The gripper frame of a sheet-loading robot has two of these members along its length, 680 mm apart between centres, joined by four steel cross members of 40 x 60 mm section. Measured from the frame's middle, the cross members sit at ±350 mm, where the robot holds the frame, and at ±880 mm, where the outermost suction cups pull. If the inner cups fail, each end of a member carries 330 N at ±880 mm. Vacuum hoses of 8 mm cross it at mid-height, at ±255 and ±800 mm, and must not chafe. Weight counts, since it hangs at the end of a long arm. A year's output takes 120.

Each end is a cantilever of 530 mm beyond the inner cross member. A steel tube 40 x 60 mm with a 2 mm wall, set upright, is light at about 3 kg/m and stiff enough: 330 N x 530 mm / 6,030 mm3 = 29 MPa, with about 1.3 mm of sag at the end, counting the bend between the inner cross members.

S235 welds directly to the steel cross members, and the same 60 mm height gives a frame that is flush above and below. The tube is sawn to 1,800 mm, so it ends level with the outer faces of the last cross members.

The hoses pass through four cross holes of 12.5 mm, wide enough for a plastic bush around an 8 mm hose. At mid-height they remove steel where bending stress is lowest.

The part in FreeCAD (millimetres):

```python
"""Long bar."""

import FreeCAD as App
import Part
from FreeCAD import Vector

FRAME_L = 1800
BAR_W = 40
BAR_H = 60
BAR_R = 5
LONG_T = 2
HOSE_HOLE = 12.5
HOSE_X = (255, 800)


def rounded_bar(w, h, r, start, end):
    """A solid bar along x, centred on the axis, with its long edges rounded."""
    bar = Part.makeBox(end - start, w, h, Vector(start, -w / 2, -h / 2))
    long_edges = [e for e in bar.Edges if abs(e.BoundBox.XLength - (end - start)) < 0.01]
    return bar.makeFillet(r, long_edges)


def box_tube(w, h, wall, r, start, end):
    outer = rounded_bar(w, h, r, start, end)
    inner = rounded_bar(w - 2 * wall, h - 2 * wall, r - wall, start, end)
    return outer.cut(inner)


def make_long_bar():
    bar = box_tube(BAR_W, BAR_H, LONG_T, BAR_R, -FRAME_L / 2, FRAME_L / 2)
    holes = [
        Part.makeCylinder(HOSE_HOLE / 2, 2 * BAR_W, Vector(s * x, -BAR_W, 0), Vector(0, 1, 0))
        for s in (-1, 1)
        for x in HOSE_X
    ]
    return bar.cut(holes)


result = make_long_bar()
Part.show(result)
```
